A drone's arm plugs into a socket on the body, and a crew member in wet gloves locks it there by hand. Design the piece that draws it home.

All positions lie along the arm from the flat face of the body clamp, outward positive:
- The socket has an M45 x 1.5 male thread from 0 to 17.5.
- The arm carries a flange 43 mm in diameter, whose outer face is at 21 when seated. Beyond it a 39.5 mm sleeve runs to 75.
- A rubber ring of 1.5 mm section sits in the sleeve at 50, in a groove of 37.3 mm bottom diameter. It must be squeezed by about a fifth to keep rain out.
- Flight loads push the arm outward with up to 330 N, and vibrate it.
- The piece stays on the arm when the arm is off.
- 200 are needed a year.

Hand tightening has to beat 330 N. On a 45 mm thread, 5 N m gives roughly 5 / (0.2 x 0.045) = 560 N, so a plain nut is enough and no lever is needed.

I turn it from 6061-T6, with bore and thread cut in one chucking so that the shoulder presses the flange squarely. The thread starts 1 mm clear of the clamp's face, so the nut tightens on the flange and never on the clamp. A 3 mm relief ends the thread before the shoulder.

The tail runs on to 59 mm, over the rubber ring. Its 39.7 mm bore squeezes the ring from 1.5 to 1.2 mm. The ring also drags on the nut and resists shaking loose, which is still to be tested.

The grip is 50 mm across, with twelve flutes 0.8 mm deep for wet gloves. It tapers to 43 mm where only the ring needs cover. Anodising protects it.

The part in OpenSCAD (millimetres):

```openscad
// Arm nut. Origin at the body's centre, z outward along the arm; the clamp's flat face lies at z = 340.

$fn = 96;
eps = 0.01;

ROOT_THREAD = 45;
FERRULE_FLANGE_TO = 361;
FERRULE_D = 39.5;
NUT_FROM = 341;
NUT_GRIP_TO = 364;
NUT_TAPER_TO = 385;
NUT_TO = 399;
NUT_D = 50;
NUT_TAIL_D = 43;
NUT_BORE = FERRULE_D + 0.2;
FLUTE_D = 6.35;
NUT_FLUTES = 12;
NUT_FLUTE_DEEP = 0.8;

NUT_OUT = [
    [NUT_TAIL_D / 2 - 0.5, NUT_TO],
    [NUT_TAIL_D / 2, NUT_TO - 0.5],
    [NUT_TAIL_D / 2, NUT_TAPER_TO],
    [NUT_D / 2, NUT_GRIP_TO],
    [NUT_D / 2, NUT_FROM + 0.5],
    [NUT_D / 2 - 0.5, NUT_FROM]
];
NUT_IN = [
    [ROOT_THREAD / 2, NUT_FROM],
    [ROOT_THREAD / 2, FERRULE_FLANGE_TO],
    [NUT_BORE / 2 + 0.4, FERRULE_FLANGE_TO],
    [NUT_BORE / 2, FERRULE_FLANGE_TO + 1],
    [NUT_BORE / 2, NUT_TO]
];

// Revolves a half section of [radius, z] points about z.
module turned(profile) {
    rotate_extrude() polygon(profile);
}

// The finger flutes round a grip.
module flutes(d, count, deep, from, to) {
    for (k = [0 : count - 1])
        rotate([0, 0, 360 * (k + 0.5) / count])
            translate([(d + FLUTE_D) / 2 - deep, 0, from])
                cylinder(d = FLUTE_D, h = to - from);
}

difference() {
    turned(concat(NUT_OUT, NUT_IN));
    flutes(NUT_D, NUT_FLUTES, NUT_FLUTE_DEEP, NUT_FROM - eps, NUT_TAPER_TO);
}
```
